A rotary air union sits on top of a balancer's pillar, and this part makes its round body turn with the swinging arm. The arm offers an upright steel lug with a tapped M5 hole, our datum; the body, aluminium and 101.6 mm across, has an M5 hole 10 mm deep in its side, 53.4 mm to the right, 78.8 mm up and 17.0 mm behind the lug's face, its axis square to the first. The arm's hub leaves 33 mm to the right of the datum up to 33 mm high, and a 17 mm hexagon sits 20 mm above the upper hole. The union's seals drag with about 2 N m, and three times that after standing still. 60 a year, indoors.

The two screws stand square to each other, so one strip with one fold joins them. I laser-cut it from 3.04 mm S235 and fold it once.

The lower part is 26 mm wide and rises to the left of the hub. Above the hub it turns right into a 16 mm neck, which passes under the hexagon. The fold then lays a 16 mm tab against the body. The upper hole is 5.5 mm, which gives its M5 screw only 0.25 mm of play all round. A welded lug can stray by 1 mm, both sideways and in height, so a strap with two such holes might not go on. The lower hole is therefore 8 mm, for 1.5 mm of play, with a 15 mm washer under the screw's head. If the lug stands too far forward or back, the body turns to suit.

At breakaway the body pushes with 6 N m / 50.8 mm = 118 N across the sheet. Just above the lower screw's washer, 71 mm below, that would bend and twist the 26 mm width to about 260 MPa if the tab could tilt freely. The body holds the tab upright, so the real stress is lower, and a third of that while it runs. S235 yields at 235 MPa; a 1.9 mm sheet would see 2.6 times the stress and bend for good.

The model, in CadQuery:

```python
"""Union strap. Carries the union's body round with the arm. Its origin is the lower screw, at the lug's face; y points up, and z out of that face."""

import math
import cadquery as cq

T3 = 3.04
T6 = 6.35
HUB_D = 146.05
SPINDLE_TOP = 2836
UNION_D = 101.6
STRAP_SCREW = 30
STRAP_T = T3
TUBE_D = 133.35
TUBE_Z = 2708
LUG_LEAN = 12
LUG_SCREW = (-32, 14)

LUG_Y, LUG_Z = T6 / 2 - TUBE_D / 2 * math.sin(math.radians(LUG_LEAN)), TUBE_D / 2 * math.cos(math.radians(LUG_LEAN))
LUG_X = -math.sqrt((HUB_D / 2) ** 2 - LUG_Y ** 2)
STRAP_AT = (LUG_X + LUG_SCREW[0], LUG_Y - T6, TUBE_Z + LUG_Z + LUG_SCREW[1])

half, neck = 13, 8
fold, rise = -UNION_D / 2 - STRAP_AT[0] - 2 * STRAP_T, SPINDLE_TOP + STRAP_SCREW - STRAP_AT[2]

plate = (
    cq.Sketch()
    .polygon([(-half, -11), (half, -11), (half, rise - neck), (fold, rise - neck), (fold, rise + neck), (half - 6, rise + neck), (-half, rise - 18), (-half, -11)])
    .vertices("not >X")
    .fillet(3)
    .reset()
    .circle(8 / 2, mode="s")  # room for the welded lug's scatter, under a 15 mm washer
)

# the bend, with an inner radius of STRAP_T, and the tab below it
tab_end = STRAP_AT[1] - 7
diagonal = math.sqrt(0.5)
tab = (
    cq.Workplane("XZ", origin=(fold, rise + neck, 0))
    .moveTo(0, STRAP_T)
    .threePointArc((2 * STRAP_T * diagonal, 2 * STRAP_T * diagonal - STRAP_T), (2 * STRAP_T, -STRAP_T))
    .lineTo(2 * STRAP_T, tab_end)
    .lineTo(STRAP_T, tab_end)
    .lineTo(STRAP_T, -STRAP_T)
    .threePointArc((STRAP_T * diagonal, STRAP_T * diagonal - STRAP_T), (0, 0))
    .close()
    .extrude(2 * neck)
)
tab_hole = cq.Workplane("YZ", origin=(fold, rise, STRAP_AT[1])).circle(5.5 / 2).extrude(3 * STRAP_T)

result = cq.Workplane("XY").placeSketch(plate).extrude(STRAP_T).union(tab).cut(tab_hole)
```
